Where one bending segment of a surgical instrument's tip ends, its rods are anchored between two steel rings. A short stiff piece must hold these rings together.

- Rings: 6.96 mm across and 3 mm thick. Half of each ring's thickness is this part's; the flexible hose, 8 mm outside, or the jaws take the other half.
- The rods end in crimped ferrules 4 mm long, which must be trapped between the rings without end play.
- The instrument passes through an 8.5 mm cannula, and nothing may catch on its rim.
- Bending: up to 0.85 N m, the drives' limit.
- Steam at 134 °C; no glare under the endoscope's light.
- 120 a year.

Two rings on one axis with a fixed gap call for a plain sleeve, cut from precision 304 tube.

Its length follows from what it traps: 4 mm of ferrule and half of each 3 mm ring make 7 mm. The ferrules then fill the space between the ring faces, but only nominally: their lengths vary a little, and the plain bore has no shoulder to seat a ring. So they are bedded in an epoxy that bears the steam, which takes up the end play. The weld seams run round the sleeve's ends, 1.5 mm away from it.

The outside is 8 mm, flush with the hose, so no step meets the cannula's rim. The bore is 7 mm, which takes the 6.96 mm rings closely enough to laser-weld them in. The 0.5 mm wall is ample: the section modulus is π(8⁴ − 7⁴)/(32 × 8) = 20.8 mm³, so 0.85 N m gives 41 MPa, far below the yield of 304.

Black epoxy paint against glare goes on after welding, as the heat would burn it.

The model, in CadQuery:

```python
"""Rigid link."""

import cadquery as cq

FERRULE_L = 4
STEM_WALL = 0.5
TIP_RING_T = 3
RIGID_LINK = TIP_RING_T + FERRULE_L
INSTRUMENT_D = 8

d = INSTRUMENT_D
bore = INSTRUMENT_D - 2 * STEM_WALL

result = cq.Workplane("XY").circle(d / 2).circle(bore / 2).extrude(RIGID_LINK)
```
